Each corner of a 60 kg rover stands on one of these, in sand, gravel and rock. Four are needed a year, with no money for moulds. Distances count inboard from the steering axis, which should meet the tread's middle.

- Axle 110 mm above the ground.
- The hub's flat seat, 56 mm across, is at 7. A spigot, 26.8 mm in diameter, stands 8 mm outboard from it.
- Four M5 screws on a 44 mm circle. Each passes a metal bush, 9 mm in diameter, with a 14 mm head that clamps 11 mm of material against the seat.
- The drive's case begins at 19, where it is about 70 mm across. From 27 on it is up to 110 mm across.
- A leg passes at 66, and its arm 116 mm above the axle. The leg is 62 mm wide. From 92 mm above the axle downward it leans outboard, and reaches 38 at 50 mm above the axle.
- Loads: 590 N on landing and 53 N m of drive torque.
- Must grip loose ground. Sun and dust.

Grip in sand wants width and ribs, and four pieces a year rule out a mould. So drum, ribs and spokes are sintered in one piece from PA12.

The wheel is 220 mm across and 125 wide, which leaves 6 mm under the arm and 3.5 mm to the leg. Thirty-two wavy ribs, 4.5 mm high, cross the tread. They also stiffen the drum, which is 8 mm thick beside the web and tapers to 5 mm at both edges: with 590 N spread evenly over four ribs, the overhang sees about 5 MPa. A rock under the very edge is worse, and sets the thickness: 590 N there, shared by four ribs, gives 148 N x 48.5 mm / 290 mm³, or about 25 MPa, and sintered PA12 breaks at about 48. A 2.5 mm drum has only 90 mm³ at each rib and would see about 79 MPa. It would save about 0.3 kg a wheel, but break on rock. The drum's bore is straight, so the tread's crown makes the taper, and 2.5 mm is left to the leaning part of the leg. The edge still needs a test, as a sharp rock may load fewer ribs: two alone would see about 49 MPa.

The web is 14 mm thick and lies in the middle plane, clear of the drive's case. Its six spokes are 12 mm wide. At 53 N m each carries 100 N at the rim, or at most about 18 MPa at its root.

The bush holes are reamed to 9 mm, so the bushes carry torque as dowels. Counterbores 3 mm deep leave the 11 mm to be clamped. The 27 mm bore centres on the spigot.

The part in CadQuery (millimetres):

```python
"""Wheel. About z, +z inboard."""

import math
import cadquery as cq

WHEEL_R, WHEEL_W, CROWN, GROUSER_H, DRUM_T = 110, 125, 3, 4.5, 8  # the drum thins by the crown, to 5 at its edges
GROUSERS, GROUSER_FOOT, GROUSER_TOP, GROUSER_WAVE, GROUSER_PERIOD = 32, 13, 8, 2.5, 100
SPOKES, SPOKE_W, WEB_T, RIB_R, NAVE_R = 6, 12, 14, 88, 33
WHEEL_BORE, BOLT_PCD = 27, 44  # the circle of the wheel's four screws
BUSH_D = 9
BUSH_GRIP = 11
BUSH_HEAD_D = 14
LEAD = 0.5  # lead-in chamfers
PRINT_PLAY = 0.4  # between a printed pocket and what it takes


def sin(degrees):
    return math.sin(math.radians(degrees))


def turned(profile):
    """Revolves a closed (radius, z) profile about z."""
    return profile.revolve(360, (0, 0, 0), (0, 1, 0))


def crowned(outer, inner):
    """The section between two crowned radii, as they are in the middle plane."""
    return (
        cq.Workplane("XZ")
        .moveTo(outer - CROWN, -WHEEL_W / 2)
        .threePointArc((outer, 0), (outer - CROWN, WHEEL_W / 2))
        .lineTo(inner - CROWN, WHEEL_W / 2)
        .threePointArc((inner, 0), (inner - CROWN, -WHEEL_W / 2))
        .close()
    )


def drum_section(outer, inner):
    """Crowned outside and straight inside, so that the drum is thickest at the web."""
    return (
        cq.Workplane("XZ")
        .moveTo(outer - CROWN, -WHEEL_W / 2)
        .threePointArc((outer, 0), (outer - CROWN, WHEEL_W / 2))
        .lineTo(inner, WHEEL_W / 2)
        .lineTo(inner, -WHEEL_W / 2)
        .close()
    )


def grouser_band(radius, width):
    heights = [(WHEEL_W + 4) * (k / 10 - 0.5) for k in range(11)]
    left, right = [
        [(way * width / 2 + GROUSER_WAVE * sin(360 * z / GROUSER_PERIOD), z) for z in heights] for way in (-1, 1)
    ]
    return (
        cq.Workplane("YZ", origin=(radius, 0, 0))
        .spline(left)
        .lineTo(*right[-1])
        .spline(right[::-1])
        .close()
        .val()
    )


drum = WHEEL_R - GROUSER_H
inside = drum - DRUM_T

grouser = cq.Workplane(
    obj=cq.Solid.makeLoft(
        [grouser_band(drum - CROWN - 3, GROUSER_FOOT), grouser_band(WHEEL_R + 0.5, GROUSER_TOP)], True
    )
).intersect(turned(crowned(WHEEL_R, drum - 1)))

web = (
    cq.Sketch()
    .circle(RIB_R)
    .circle(NAVE_R, mode="s")
    .parray(RIB_R / 2, 0, 360, SPOKES)
    .rect(RIB_R + 4, SPOKE_W, mode="s")
    .reset()
    .vertices()
    .fillet(5)
)

part = turned(
    cq.Workplane("XZ")
    .polyline([
        (WHEEL_BORE / 2, -WEB_T / 2),
        (inside - 6, -WEB_T / 2),
        (inside + 1, -WEB_T),
        (inside + 1, WEB_T),
        (inside - 6, WEB_T / 2),
        (WHEEL_BORE / 2 + LEAD, WEB_T / 2),
        (WHEEL_BORE / 2, WEB_T / 2 - LEAD),
    ])
    .close()
)
part = part.cut(cq.Workplane("XY").placeSketch(web).extrude(WEB_T, both=True))

# the rims of the pockets between the spokes
part = (
    part.edges()
    .filter(lambda e: abs(abs(e.Center().z) - WEB_T / 2) < 0.01 and not e.IsClosed())
    .chamfer(1.5)
)

# four reamed holes through nylon, counterbored for the heads of the bushes
part = (
    part.copyWorkplane(cq.Workplane("XY", origin=(0, 0, -WEB_T / 2)).workplane(invert=True))
    .polarArray(BOLT_PCD / 2, 45, 360, 4)
    .cboreHole(BUSH_D, BUSH_HEAD_D + PRINT_PLAY, WEB_T - BUSH_GRIP)
)

part = part.union(turned(drum_section(drum, inside)))
part = part.union(
    cq.Workplane("XY").polarArray(0, 0, 360, GROUSERS).eachpoint(lambda place: grouser.val().moved(place))
)

result = part
```
